The pedestal stands on the controller box of an antenna turntable and carries all that turns. Datum: deck face and vertical axis, x right, y rear.

- Deck: M6 screws from below at (±101, ±20) and (±20, 101), from above at (±72, −90); 6 mm dowels at (100, −38) and (−100, 38).
- Roller ring, 120 mm across, 15 mm high, top face 48 mm up, eight M5 screws on a 105 mm circle. Its inner ring turns, with a 76 mm hub below.
- Inside turn a 183 mm gear, 4 to 14 mm up, and a 33 mm pinion, up to 19 mm with its shaft, 105 mm out at 45°.
- A 212 mm scale ring turns 1 mm above the roller ring's top. Its pointer needs an M2 thread at the front, 39 mm up.

Load: 300 N down, 126 N·m tilting, 50 N·m about the axis. Dry room. 40 a year.

At 40 a year I mill it from 60 mm 6061-T6 plate, with no pattern to pay for.

The ring's seat is bored 120.05 mm and 15 mm deep. Below it an 11 mm floor, open to 93 mm for the hub, takes the M5 threads. From underneath, a 190 mm room, 22 mm high, leaves 3.5 mm round the gear, and a 40 mm pocket houses the pinion.

Outside the seat the metal is hollowed to a 5 mm roof. That leaves a 132 mm boss with a 6 mm wall round the ring. Four 22 mm wells lighten the rim further.

The outline is 216 mm square, just wider than the scale ring. Its corners are clipped by 32 mm, which still leaves 5 mm of wall outside the pinion's pocket. The dowels are pressed in here and locate in the deck.

The part in build123d (millimetres):

```python
"""Pedestal."""

import math
from build123d import *

def polar(radius, angle):
    return radius * math.cos(math.radians(angle)), radius * math.sin(math.radians(angle))


def circle(diameter, count, start=0):
    return [polar(diameter / 2, start + 360 * k / count) for k in range(count)]


def four(x, y):
    return [(x, y), (-x, y), (-x, -y), (x, -y)]


PITCH = {2: 0.4, 3: 0.5, 4: 0.7, 5: 0.8, 6: 1, 8: 1.25}
CLEAR = {2: 2.4, 3: 3.4, 4: 4.5, 5: 5.5, 6: 6.6, 8: 9}
COUNTERBORE = {4: (8, 4.4), 5: (9.5, 5.4), 6: (11, 6.4)}
lead_in = 0.5
under = 0.02  # a pin is pressed into a hole reamed P7, and slides in its partner's H7
deck_z = 168
pedestal_w, pedestal_h, pedestal_clip = 216, 48, 32
gear_room_d, gear_room_h, pinion_room_d, pedestal_boss_d, pedestal_roof = 190, 22, 40, 132, 5
corner_screws = four(72, 90)[2:]  # sunk in the top, beside the scale ring
pedestal_screws, pedestal_dowels = four(101, 20) + four(20, 101)[:2], [(100, -38), (-100, 38)]
pedestal_well, pedestal_wells = 22, four(91, 62)[1:] + [(-62, 91)]
roller_d = 120
roller_w = 15
roller_shoulder = 93
roller_seat = roller_d + 0.05
roller_outer_screws = circle(105, 8, 22.5)
pointer_z = 207
azimuth_module = 1.5
gear_teeth = 120
pinion_teeth = 20
mesh_angle = 45
pinion_at = polar(azimuth_module * (gear_teeth + pinion_teeth) / 2, mesh_angle)
DOWN = (Align.CENTER, Align.CENTER, Align.MAX)


def facing(way, points):
    """Places whose Z points out of a face."""
    return [Plane(p, z_dir=way).location for p in points]


def on_top(points, z):
    return [Pos(x, y, z) for x, y in points]


def on_bottom(points, z):
    return [Pos(x, y, z) * Rot(180, 0, 0) for x, y in points]


def drill(places, d, depth):
    with Locations(*places):
        Cylinder(d / 2, depth, align=DOWN, mode=Mode.SUBTRACT)


def tap(places, m, depth):
    """A thread, with its core hole two pitches deeper."""
    drill(places, m, depth)
    drill(places, m - PITCH[m], depth + 2 * PITCH[m])


def counterbore(places, m, depth, sink=None):
    drill(places, CLEAR[m], depth)
    drill(places, COUNTERBORE[m][0], sink or COUNTERBORE[m][1])


def seat(places, d, depth):
    """A bore that fits, with its lead-in."""
    drill(places, d, depth)
    with Locations(*places):
        Cone(d / 2, d / 2 + lead_in, lead_in, align=DOWN, mode=Mode.SUBTRACT)


def clipped(w, h, clip, r=0, z=0):
    """A rectangle with its corners cut off."""
    with BuildSketch(Plane.XY.offset(z)) as outline:
        Rectangle(w, h)
        chamfer(outline.vertices(), clip)
        if r:
            fillet(outline.vertices(), r)
    return outline.sketch


def pedestal_outline():
    return clipped(pedestal_w, pedestal_w, pedestal_clip)


def gear_room():
    with BuildSketch() as room:
        Circle(gear_room_d / 2)
        with Locations(pinion_at):
            Circle(pinion_room_d / 2)
    return room.sketch


def pedestal_hollow():
    with BuildSketch() as hollow:
        Circle(gear_room_d / 2 - 1)
        Circle(pedestal_boss_d / 2, mode=Mode.SUBTRACT)
    return hollow.sketch


with BuildPart() as part:
    extrude(pedestal_outline(), pedestal_h)
    extrude(gear_room(), gear_room_h, mode=Mode.SUBTRACT)
    extrude(pedestal_hollow(), pedestal_h - pedestal_roof, mode=Mode.SUBTRACT)
    drill(on_bottom(pedestal_wells, 0), pedestal_well, pedestal_h - pedestal_roof)
    seat(on_top([(0, 0)], pedestal_h), roller_seat, roller_w)
    drill(on_top([(0, 0)], pedestal_h), roller_shoulder, pedestal_h)
    tap(on_top(roller_outer_screws, pedestal_h - roller_w), 5, pedestal_h)
    tap(on_bottom(pedestal_screws, 0), 6, 14)
    counterbore(on_top(corner_screws, pedestal_h), 6, pedestal_h)
    seat(on_bottom(pedestal_dowels, 0), 6 - under, 10)
    tap(facing((0, -1, 0), [(0, -pedestal_w / 2, pointer_z - deck_z)]), 2, 5)

result = part.part
```
